This is the foot of a free-standing vibrating sieve that is not anchored to the floor. Heights are from the floor, radii from the machine's vertical axis.

- Carries three tubular columns, 45 mm outside, at 290 mm radius and 120° apart. Their lower ends are 62 mm up.
- An M20 stud pulls each column down. Its nut and washer are 37 mm across, and the stud needs 25 mm below the face that the washer bears on. Nothing of it may touch the floor.
- A motor 176 mm across hangs on the axis, down to 19 mm from the floor. It must drop out downward when the machine is raised. Its terminal box reaches 138 mm from the axis, and the cable gland on the box 155 mm.
- The machine weighs 150 kg and may rock with 280 N m as it runs down.
- Floor space is 700 x 700 mm. Splashes of water-based paint are normal.
- 150 a year.

The rocking moment sets the width. With 150 kg, 280 N m needs 280 / (150 × 9.81) = 0.19 m from the axis to the tipping edge. A rounded triangle with its sides 250 mm out gives 368 N m, and its footprint is 630 x 604 mm.

Grey iron, sand cast, puts weight low and suits the hollow shape. The shell is 58 mm high with 10 mm walls, 2° of draft and rounded edges. The central hole is 308 mm at the floor, so the terminal box passes with 16 mm to spare. The gland passes too, once the freed motor is shifted a little sideways.

Each column stands on a raised pad, where a 45.5 mm seat is milled 2 mm deep to locate the tube. Below it, a boss is faced 32 mm above the floor in a 44 mm recess. That leaves 30 mm of iron in the stud's grip and keeps the stud's end 7 mm off the floor. The whole is painted.

The part in FreeCAD (millimetres):

```python
"""Base."""

from math import atan2, cos, degrees, radians, sin, tan
import FreeCAD as App
import Part
from FreeCAD import Vector

COLUMN_ANGLES = (90, 210, 330)
draft, cast_wall, stock, seat_depth, pad_d = 2, 10, 2, 2, 50
column_r = 290
sleeve_seat_d = 45.5
stud_hole = 22
nut_seat_d = 44
base_side, base_corner, base_h, base_hole, base_edge = 250, 64, 58, 308, 18
base_seat_z, base_nut_z, base_boss_d = 62, 32, 64


def polar(r, angle):
    return Vector(r * cos(radians(angle)), r * sin(radians(angle)), 0)


columns = [polar(column_r, a) for a in COLUMN_ANGLES]


def at_columns(shape, z):
    return [shape.translated(c + Vector(0, 0, z)) for c in columns]


def edges_at(shape, z):
    return [e for e in shape.Edges if all(abs(v.Z - z) < 1e-5 for v in e.Vertexes)]


def circles(shape, r):
    return [
        e for e in shape.Edges
        if isinstance(e.Curve, Part.Circle) and abs(e.Curve.Radius - r) < 1e-5
    ]


def triangle(side, corner):
    """Three round corners about the columns, joined by arcs whose middles lie at side from the axis."""
    k = side - corner
    centre = polar((column_r**2 - k**2) / (2 * k - column_r), 90)
    column = polar(column_r, 330)
    touch = column + (column - centre).normalize() * corner
    r, angle = touch.Length, degrees(atan2(touch.y, touch.x))
    start = Vector(-touch.x, touch.y, 0)
    edges = []
    for a in (0, 120, 240):
        p, q = polar(r, angle + a), polar(r, 300 - angle + a)
        edges.append(Part.Arc(start, polar(side, 270 + a), p).toShape())
        edges.append(Part.Arc(p, polar(column_r + corner, 330 + a), q).toShape())
        start = q
    return Part.Wire(edges)


def drafted_triangle(side, corner, h):
    inset = h * tan(radians(draft))
    top = triangle(side - inset, corner - inset).translated(Vector(0, 0, h))
    return Part.makeLoft([triangle(side, corner), top], True, True)


def cast_pad(body, foot, d, h):
    """A drafted pad that blends into the face under it."""
    pad = Part.makeCone(d / 2, d / 2 - h * tan(radians(5)), h, foot)
    body = body.fuse(pad)
    return body.makeFillet(2.1, circles(body, d / 2))


def base_body():
    hole_top_r = base_hole / 2 + base_h * tan(radians(draft))
    hole = Part.makeCone(base_hole / 2, hole_top_r, base_h)
    body = drafted_triangle(base_side, base_corner, base_h)
    body = body.makeFillet(base_edge, edges_at(body, base_h))
    body = body.cut(hole)
    body = body.makeFillet(base_edge / 2, circles(body, hole_top_r))
    for c in columns:
        body = cast_pad(body, c + Vector(0, 0, base_h), pad_d, base_seat_z + seat_depth - base_h)
    return body


def base_hollow():
    deep = base_h - cast_wall
    boss_h = deep - base_nut_z + stock
    core_r = base_hole / 2 + cast_wall
    core = Part.makeCone(core_r, core_r + deep * tan(radians(draft)), deep)
    boss = Part.makeCone(base_boss_d / 2 - 2, base_boss_d / 2, boss_h)
    hollow = drafted_triangle(base_side - cast_wall, base_corner - cast_wall, deep)
    hollow = hollow.cut(core).cut(at_columns(boss, deep - boss_h))
    return hollow.makeFillet(8, edges_at(hollow, deep))


stud = Part.makeCylinder(stud_hole / 2, base_seat_z + seat_depth)
sleeve_seat = Part.makeCylinder(sleeve_seat_d / 2, seat_depth)
nut_seat = Part.makeCylinder(nut_seat_d / 2, base_nut_z)

result = (
    base_body()
    .cut(base_hollow())
    .cut(at_columns(stud, 0))
    .cut(at_columns(sleeve_seat, base_seat_z))
    .cut(at_columns(nut_seat, 0))
)
Part.show(result)
```
